Between a robot's tilting hub and its touch display, this part holds the display out in front. The hub offers a flat with two M5 threads, 10 mm deep, 31 mm apart one above the other about the axis. The display's back lies 59.5 mm ahead of that flat and takes four M4 screws, 27 mm apart across and 15 mm in height, put in from the display's inside. Two leads of 3 mm must run through, hidden, with their plugs; they leave the flat by an 11 mm hole, whose middle lies 6 mm to the robot's left of the axis. The part moves in a window 45 mm wide in the neck's cover. The display weighs about 0.6 kg, and someone may push its edge, 118 mm from the axis, with 110 N. 1,000 are needed a year.

The leads must be hidden and the window is narrow, so the arm is a thick-walled tube: 43 mm across, 1 mm clear of the window on each side, with a 20 mm bore for leads and plugs. The bore leaves 9.5 mm of the width of the hub's hole open, room for both leads side by side. It is turned from aluminium bar, drilled and tapped on the mill, and anodised black.

Two M5 screws hold it to the hub. Their heads sit deep inside, 31 mm from the hub, in 9 mm counterbores from the display's end, so that 40 mm screws reach 9 mm into the threads. The counterbores leave 1 mm of wall to the bore and 1.5 mm to the outside, which is thin but carries no clamping force.

A push at the display's edge makes 13 N m. Prying about the rim, 37 mm from the far screw, that is about 350 N, light work for an M5. Four M4 threads, 10 mm deep, take the display.

CAD program (build123d, mm):

```python
"""Screen arm. z = 0 lies on the hub's flat; z points ahead to the display, y up and x to the robot's left."""

from build123d import *

HUB_FLAT = 24.5
ARM_D, ARM_REACH = 43, 84
ARM_BORE, ARM_SCREW_Z, ARM_SEAT, ARM_SINK_D, SCREEN_HOLES = 20, 15.5, 31, 9, (27, 15)
ARM_L = ARM_REACH - HUB_FLAT
CORE = {3: 2.5, 4: 3.3, 5: 4.2, 6: 5}  # tap drills, ISO metric coarse
CLEAR = {3: 3.4, 4: 4.5, 5: 5.5, 6: 6.6}  # ISO 273
PITCH = {3: 0.5, 4: 0.7, 5: 0.8, 6: 1}
LEAD_IN = 0.5


def grid(size, centre=(0, 0)):
    return [(centre[0] + i * size[0] / 2, centre[1] + k * size[1] / 2) for i in (-1, 1) for k in (-1, 1)]


def turned(profile):
    """The solid that a list of (radius, z) sweeps about z."""
    with BuildPart() as body:
        with BuildSketch(Plane.XZ):
            with BuildLine():
                Polyline(*profile, close=True)
            make_face()
        revolve(axis=Axis.Z)
    return body.part


def tapped(d, depth):
    """A blind tapped hole from z = 0 downward, with three pitches of drilled hole under the thread."""
    core, floor = CORE[d] / 2, -depth - 3 * PITCH[d]
    return turned([(0, 0), (0, floor - 0.6 * core), (core, floor), (core, -depth), (d / 2, -depth), (d / 2, 0)])


ARM_OUTSIDE = [(ARM_D / 2 - LEAD_IN, 0), (ARM_D / 2, LEAD_IN), (ARM_D / 2, ARM_L - LEAD_IN), (ARM_D / 2 - LEAD_IN, ARM_L)]

with BuildPart() as arm:
    add(turned([(ARM_BORE / 2, 0), *ARM_OUTSIDE, (ARM_BORE / 2, ARM_L)]))
    with Locations((0, 0, ARM_L)):
        with GridLocations(0, 2 * ARM_SCREW_Z, 1, 2):
            CounterBoreHole(CLEAR[5] / 2, ARM_SINK_D / 2, ARM_L - ARM_SEAT)
        with Locations(*grid(SCREEN_HOLES)):
            add(tapped(4, 10), mode=Mode.SUBTRACT)

result = arm.part
```
